Needed: 80 wheel centres a year for a skid-steered robot with stiff, foam-filled tyres that can't be levered over a lip. Distances count outward from the axle's flange face.

- Axle: flange 60 mm in diameter, pilot 26.85 mm reaching out to 12, and five M6 threads 10 mm deep on a 44 mm circle.
- Tyre: bead bore 189 mm, bead 67 mm wide, its middle at -5. It must be gripped by 0.5 mm at the bore and at each side.
- A separate clamping ring closes the outer side at 28. It measures 202 by 170 mm and takes ten M4 screws on a 181 mm circle, 5 degrees either side of five equal divisions.
- Behind the wheel, screw heads reach -32.5 within a diameter of 76. A moving arm lies inside -47.
- Load: 3.7 kN at the tyre's middle; 120 N m.
- Mud and rain.

Since the tyre has to be pushed on from outside, the seat stays open at its outer end and has a fixed lip only at the inner one. The seat is 190 mm in diameter and 66 mm long, 1 mm over the bead's bore and 1 mm under its width. That gives the 0.5 mm of grip all round.

Everything but the spokes is round, so the rim is turned from 6061-T6: seat and dish from the front, barrel from the back. The barrel's wall is 4 mm, and its 182 mm bore clears the screw heads. The inner lip ends at -42, 5 mm short of the moving arm.

The disc grows from 10 mm at the hub to 24 mm at a diameter of 130. Milled windows leave five spokes, each split. Screw heads sink 4 mm into the hub, with 6 mm left beneath. At 9 kN each and a friction of 0.15, five M6 screws hold 5 × 9,000 × 0.15 × 0.022 = 149 N m.

The model, in FreeCAD:

```python
"""Rim. z counts outward, and the axle's flange face lies at z = 303."""

import math
import FreeCAD as App
import Part
from FreeCAD import Vector

LEAD = 0.5  # lead-in chamfer
PITCH = {2: 0.4, 2.5: 0.45, 3: 0.5, 4: 0.7, 5: 0.8, 6: 1, 8: 1.25}
CLEAR = {2: 2.4, 2.5: 2.9, 3: 3.4, 4: 4.5, 5: 5.5, 6: 6.6, 8: 9}
HEAD = {2: 3.8, 2.5: 4.5, 3: 5.5, 4: 7, 5: 8.5, 6: 10, 8: 13}
TYRE_IN = 260
TYRE_SEAT = 190
RIM_D, RIM_BORE, RIM_DISH, RIM_FACE, HUB_FACE, RIM_WEB = 202, 182, 170, 335, 313, 10
SPOKES = 5
WHEEL_PCD = 44
WHEEL_PILOT = 27
RIM_LIP = 4
RING_PCD = 181
RING_PAIR = 5

ORIGIN = Vector(0, 0, 0)
AXIS = Vector(0, 0, 1)


def polar(radius, angle):
    return radius * math.cos(math.radians(angle)), radius * math.sin(math.radians(angle))


def circle_of(diameter, count, start=0):
    return [polar(diameter / 2, start + 360 * k / count) for k in range(count)]


def half_section(*steps):
    """The half section of a round piece, through (diameter, z) or (diameter, z, chamfer)."""
    spots = [Vector(s[0] / 2, 0, s[1]) for s in steps]
    points = []
    for k, (step, spot) in enumerate(zip(steps, spots)):
        if len(step) > 2:
            for i in (k - 1, k + 1):
                points.append(spot + (spots[i % len(spots)] - spot).normalize() * step[2])
        else:
            points.append(spot)
    return Part.Face(Part.makePolygon(points + points[:1]))


def outline(points):
    """A face through (x, y, radius)."""
    corners = [Vector(x, y, 0) for x, y, radius in points]
    arcs = []
    for k, corner in enumerate(corners):
        radius = points[k][2]
        back = (corners[k - 1] - corner).normalize()
        ahead = (corners[(k + 1) % len(corners)] - corner).normalize()
        half = back.getAngle(ahead) / 2
        reach = radius / math.tan(half)
        middle = corner + (back + ahead).normalize() * (radius / math.sin(half) - radius)
        arcs.append((corner + back * reach, middle, corner + ahead * reach))
    edges = []
    for k, arc in enumerate(arcs):
        edges.append(Part.LineSegment(arcs[k - 1][2], arc[0]).toShape())
        edges.append(Part.Arc(*arc).toShape())
    return Part.Face(Part.Wire(edges))


def drill(*steps):
    """What a stepped hole takes away, from z = 0 downward."""
    end = [(0, steps[-1][1])] if steps[-1][0] else []
    return half_section((0, steps[0][1]), *steps, *end).revolve(ORIGIN, AXIS, 360)


def tapped(m, depth):
    """A blind thread, with the tap drill's run-on and point."""
    core, floor = m - PITCH[m], depth + 2 * PITCH[m]
    return drill((m, 0), (m, -depth), (core, -depth), (core, -floor), (0, -floor - 0.3 * core))


def counterbored(m, sunk, depth):
    wide = math.ceil(HEAD[m] + 0.5)
    return drill((wide, 0), (wide, -sunk), (CLEAR[m], -sunk), (CLEAR[m], -depth))


RING_SCREWS = [p for way in (1, -1) for p in circle_of(RING_PCD, SPOKES, way * RING_PAIR)]
RING_W = RIM_FACE - RIM_LIP


def make_rim():
    hub_back, inner_lip = HUB_FACE - RIM_WEB, TYRE_IN + 1
    rim = half_section(
        (WHEEL_PILOT, hub_back, LEAD),
        (RIM_BORE, hub_back, 3),
        (RIM_BORE, inner_lip, 1),
        (RIM_D - 2, inner_lip, 1),
        (RIM_D - 2, inner_lip + RIM_LIP),
        (TYRE_SEAT, inner_lip + RIM_LIP),
        (TYRE_SEAT, RING_W, 1),
        (RIM_DISH, RING_W),
        (130, RIM_FACE - 8),
        (60, HUB_FACE),
        (WHEEL_PILOT, HUB_FACE),
    ).revolve(ORIGIN, AXIS, 360)

    # windows between the spokes
    window = outline([(23, 0, 7), (*polar(83, -23.5), 10), (*polar(84, -8), 60), (*polar(84, 8), 60), (*polar(83, 23.5), 10)])
    # the split in each spoke
    split = outline([(30, -2.6, 2.55), (80, -9, 7), (80, 9, 7), (30, 2.6, 2.55)])
    openings = []
    for face, start in ((window, 180 / SPOKES), (split, 0)):
        opening = face.translated(Vector(0, 0, hub_back)).extrude(Vector(0, 0, RIM_FACE - hub_back))
        openings += [opening.rotated(ORIGIN, AXIS, start + 360 * k / SPOKES) for k in range(SPOKES)]
    rim = rim.cut(openings)

    bolt = counterbored(6, 4, RIM_WEB)
    rim = rim.cut([bolt.translated(Vector(x, y, HUB_FACE)) for x, y in circle_of(WHEEL_PCD, SPOKES)])

    screw = tapped(4, 9.5)
    return rim.cut([screw.translated(Vector(x, y, RING_W)) for x, y in RING_SCREWS])


result = make_rim()
Part.show(result)
```
